- A rubber check flap, 1 mm thick, keeps the vacuum in a gripper. This part holds the flap's root under a screw, so that the screw can be fully tightened without crushing the rubber.
- Flap: 4.2 mm hole at the screw. It must bend freely over a 5.5 mm valve hole whose centre is 8 mm away.
- Screw: M2.5 cap head, 4.5 mm across and 2.5 mm high, clamping with about 1 kN into an aluminium floor.
- Room: a nest 9.3 mm wide and 4 mm deep, closed by a flat plate.
- Air and some oil mist, 0 to 50 °C.
- Quantity: 1,000 a year.

The screw's force has to go round the rubber, so this is a small turned brass bush with a rim. It is turned, drilled and parted off in one chucking.

Its 4 mm body stands 0.8 mm high on the floor, inside the flap's hole. The 7 mm rim therefore squeezes the 1 mm rubber by 20% and no more, however tight the screw is.

The rim ends 1.75 mm short of the valve hole, which leaves the flap free to bend there. It is 0.5 mm thick. Bush and screw head together stand 3.8 mm high, 0.2 mm below the cover plate.

The smallest bearing face, 3.8 mm outside and 2.7 mm inside, carries 1 kN at about 180 MPa, which half-hard brass and the aluminium floor both stand.

The model, in build123d:

```python
"""Flap bush."""

from build123d import *

BUSH_D, BUSH_L, BUSH_RIM_D, BUSH_RIM_T, BUSH_BORE = 4, 0.8, 7, 0.5, 2.7  # the screw clamps it solid; its rim squeezes the flap


def section(points):
    """A half section (radius, z), to be revolved about z."""
    with BuildSketch(Plane.XZ) as half:
        with BuildLine():
            Polyline(*points, close=True)
        make_face()
    return half.sketch


BUSH_OUTSIDE = [(BUSH_D / 2 - 0.1, 0), (BUSH_D / 2, 0.1), (BUSH_D / 2, BUSH_L), (BUSH_RIM_D / 2, BUSH_L), (BUSH_RIM_D / 2, BUSH_L + BUSH_RIM_T)]

with BuildPart() as bush:
    revolve(section([(BUSH_BORE / 2, 0), *BUSH_OUTSIDE, (BUSH_BORE / 2, BUSH_L + BUSH_RIM_T)]), Axis.Z)

result = bush.part
```
